- Closes the moving end of a metal bellows round a stem. Vacuum is inside the bellows, air outside.
- Datum: the cap's face toward the bellows, z = 0; z points to the air side.
- Bellows: 44 mm outside, 24 mm inside, of thin foil diaphragms joined at their edges. Its last diaphragm meets the cap at the 44 mm edge.
- Stem: 304, a neck of 17.96 mm rising from a 19.75 mm shoulder at z = 0.
- A 3 mm wire crosses the neck with its axis at z = 8 mm.
- The cap moves 33.4 mm inside a tube of 47.6 mm bore.
- Atmosphere presses on it with about 90 N.
- Both joints must be helium-tight for 100,000 cycles and stand 150 °C.
- Quantity: 400 a year.

The load is small; the two joints decide the shape. Both are welds, since no rubber or filler is then needed in a part that moves against vacuum. I turn the cap from 304, like the stem.

Foil and a solid disc do not melt together evenly. The rim is therefore thinned to a lip 0.5 mm thick at the bellows' 44 mm diameter. Behind the lip the body drops to 41 mm, which leaves 1.5 mm of lip standing free, so little heat flows away from the weld.

The body is 2 mm thick. This keeps it stiff under the 90 N and ends it 4.5 mm below the wire. The 18 mm bore slips over the neck with 0.04 mm of play and rests on the shoulder, so the stem locates the cap while it is welded from the air side. In the tube, 1.8 mm stays free all round.

The model, in CadQuery:

```python
"""Bellows cap."""

import cadquery as cq

STEM_NECK_D = 18
BELLOWS_OD = 44
BELLOWS_CAP_T = 2
WELD_LIP_T, WELD_NECK_D = 0.5, 41  # the thin lip takes the weld to the bellows

lip = cq.Workplane("XY").circle(BELLOWS_OD / 2).extrude(WELD_LIP_T)
neck = cq.Workplane("XY").circle(WELD_NECK_D / 2).extrude(BELLOWS_CAP_T)

result = lip.union(neck).faces(">Z").workplane().hole(STEM_NECK_D)
```
